The block you're designing hangs under the tail of a sliding strip and carries the screw that ends its forward stroke. The rod that drives the strip can lean on that stop with 400 N.

Datum is the strip's underside, on its centreline. The strip is 31.4 mm wide and 4.2 mm thick. Across it, 4.76 mm from the end, run two 4-40 threads at ±12.7 mm and two 3.205 mm holes for 3.18 mm dowels at ±7.14 mm, one of them 0.3 mm longer across the strip. An identical row lies 22.2 mm further forward, and the block must fit either. Use 4-40 x 1/2 inch cap screws. The dowels are 9.5 mm long, 3.6 mm of that in the strip. The stop screw is 1/4-20 with a thread lock patch, along the travel, 7 mm below the strip. Its jam nut, 11.1 mm across flats, sits behind the block. The host's plate lies 21.2 mm below. Quantity 150 a year, lightly oiled, indoors.

The block is 9.5 mm long, so with its holes in the middle it ends flush with the strip's tail. That gives the stop screw seven pitches of thread. The width matches the strip.

At 12.7 mm high it leaves 2.5 mm of steel under the stop screw's thread and stays 8.5 mm off the host's plate.

The stop acts 7 mm below the joint and tries to tip the block: 400 x 7 / 4.76 = 590 N, or about 295 N in each cap screw. The dowels take the shear, so the screws only clamp. The dowels are pressed into the block and slip into the strip, which lets the block change rows.

Counterbores 3.8 mm deep leave 8.9 mm under the heads, so the half-inch screws reach 3.8 mm into the 4.2 mm strip without coming through.

C45 is enough here, because the screw takes the blows. It is milled in three set-ups and blackened.

The model, in FreeCAD:

```python
"""Stop block."""

import math
import FreeCAD as App
import Part
from FreeCAD import Vector

INCH = 25.4
MOUTH = 0.3  # chamfer at holes and edges
DRILL_POINT = 118
DOWN = Vector(0, 0, -1)
QUARTER_D = 6.35
CLEAR_4 = 3.2
SINK_4_D = 4.9
SINK_DEPTH = 3.8
SLIDE_W = 31.4
ROW_SCREW_Y, ROW_DOWEL_Y = INCH / 2, 9 / 32 * INCH
DOWEL_TIGHT = 3.165
REAM_SHORT = 1  # a reamer stops this far above the drill's cone
BLOCK_L, BLOCK_H = 3 / 8 * INCH, INCH / 2
STOP_DOWN = 7  # with the block in its second place the jam nut's corners pass under the slide, and the screw's patch locks it
DOWEL_HOLE_DEPTH = 8


def pair(x, y):
    return [(x, -y), (x, y)]


def point_length(d):
    return d / 2 / math.tan(math.radians(DRILL_POINT / 2))


def chamfered_hole(shape, d, depth, p, way=DOWN, mouth=MOUTH):
    shape = shape.cut(Part.makeCylinder(d / 2, depth, p, way))
    return shape.cut(Part.makeCone(d / 2 + mouth, d / 2, mouth, p, way))


def drilled_hole(shape, d, depth, p):
    shape = shape.cut(Part.makeCylinder(d / 2, depth, p, DOWN))
    tip = Part.makeCone(d / 2, 0, point_length(d), p + DOWN * depth, DOWN)
    return shape.cut(tip)


def pilot(d):
    """The drill that goes before a reamer."""
    return round(d - 0.2, 1)


def blind_seat(shape, d, depth, p):
    shape = chamfered_hole(shape, d, depth - REAM_SHORT, p)
    return drilled_hole(shape, pilot(d), depth, p)


block = Part.makeBox(BLOCK_L, SLIDE_W, BLOCK_H, Vector(-BLOCK_L / 2, -SLIDE_W / 2, -BLOCK_H))
block = block.makeChamfer(MOUTH, [e for e in block.Edges if e.BoundBox.ZLength > BLOCK_H / 2])
for x, y in pair(0, ROW_SCREW_Y):
    p = Vector(x, y, -BLOCK_H)
    block = block.cut(Part.makeCylinder(CLEAR_4 / 2, BLOCK_H, p))
    block = block.cut(Part.makeCylinder(SINK_4_D / 2, SINK_DEPTH, p))
for x, y in pair(0, ROW_DOWEL_Y):
    block = blind_seat(block, DOWEL_TIGHT, DOWEL_HOLE_DEPTH, Vector(x, y, 0))
block = chamfered_hole(block, QUARTER_D, BLOCK_L, Vector(BLOCK_L / 2, 0, -STOP_DOWN), Vector(-1, 0, 0))

result = block.removeSplitter()
Part.show(result)
```
